For the seal round a refrigerator door we need the short side, two to a door and 9,000 a year. Four sides form a frame with a centre line of 474 x 670 mm.

Take the face of the door's holding channel as zero. The channel's mouth is 4 mm wide between lips 1 mm thick; behind them is a space 8 mm wide and 6 mm deep. The channel's face is 22 mm wide. With the door shut, a flat magnetic steel frame stands 9 mm in front of it, give or take a millimetre. A flexible magnet strip of 9 x 2.6 mm must be carried against that steel. The seal works between about -2 and 30 °C, gets greasy, and is pulled out for washing.

The seal must be soft, give with the gap, and be weldable at its corners. An extruded TPE profile does all three.

From the channel outward, it starts with a hollow dart. The barb is 6 mm wide and folds to pass the 4 mm mouth, then catches behind the lips; the neck between the lips is 3.6 mm. A base 22 mm wide covers the channel's face.

On it stands a hollow bellows with walls of about 0.6 mm, and on top a closed pocket for the magnet. The skin in front of the magnet is only 0.6 mm, to keep the pull strong. The free height is 10.5 mm against a gap of 9, so the bellows is squeezed by 1.5 mm and still touches if the gap grows by one.

The ends are mitred at 45°, with 474 mm on the centre line. Once the magnets are in, the corners are welded on a hot plate, which closes the pockets.

The pocket is 9.4 x 2.9 mm. At the magnet's own size, 9 x 2.6 mm, it would leave no play for sliding a strip 483 mm long into soft, clinging TPE. The play is won 0.2 mm outward at each side and 0.3 mm down into the bellows, whose shoulders sit low enough to keep the walls at about 0.6 mm.

The designer of the long sides is asked to use this same profile, with its pocket of 9.4 x 2.9 mm, so that the walls meet at the welded corners.

CAD program (CadQuery, mm):

```python
"""Gasket end."""

import cadquery as cq

DOOR_W = 524
DOOR_BACK = -10
GASKET_IN = 25
DART_L = 6
SQUEEZE = 1.5
RETAINER_T = 1
GASKET_W = DOOR_W - 2 * GASKET_IN
MAGNET_W = 9
MAGNET_T = 2.6
POCKET_W, POCKET_T = MAGNET_W + 0.4, MAGNET_T + 0.3  # play for sliding the magnet in
SEAL, GASKET_WALL = SQUEEZE - DOOR_BACK - RETAINER_T, 0.6
CHAMBER, POCKET_Y = POCKET_W / 2 + GASKET_WALL, SEAL - GASKET_WALL - POCKET_T
GASKET = [(1, -DART_L), (3, -2), (3, -RETAINER_T), (1.8, -RETAINER_T), (1.8, 0), (11, 0), (11, 3.5), (CHAMBER, 6.6), (CHAMBER, SEAL)]
GASKET += [(-x, y) for x, y in GASKET[::-1]]
GASKET_CELLS = [[(-0.5, -5), (0.5, -5), (2, -2), (1, -1.6), (1, 0), (-1, 0), (-1, -1.6), (-2, -2)],
                [(-10.4, 1), (10.4, 1), (10.4, 3.1), (4.4, POCKET_Y - GASKET_WALL), (-4.4, POCKET_Y - GASKET_WALL), (-10.4, 3.1)],
                [(-POCKET_W / 2, POCKET_Y), (POCKET_W / 2, POCKET_Y), (POCKET_W / 2, POCKET_Y + POCKET_T), (-POCKET_W / 2, POCKET_Y + POCKET_T)]]
outline = GASKET
holes = GASKET_CELLS
length = GASKET_W

section = cq.Workplane("XY").polyline(outline).close()
for hole in holes:
    section = section.polyline(hole).close()
part = section.extrude(length, both=True)

# 45 degree mitres at both ends
reach = 20
mitred = (
    cq.Workplane("XZ")
    .polyline([
        (-reach, -length / 2 - reach),
        (reach, -length / 2 + reach),
        (reach, length / 2 - reach),
        (-reach, length / 2 + reach),
    ])
    .close()
    .extrude(reach, both=True)
)

result = part.intersect(mitred)
```
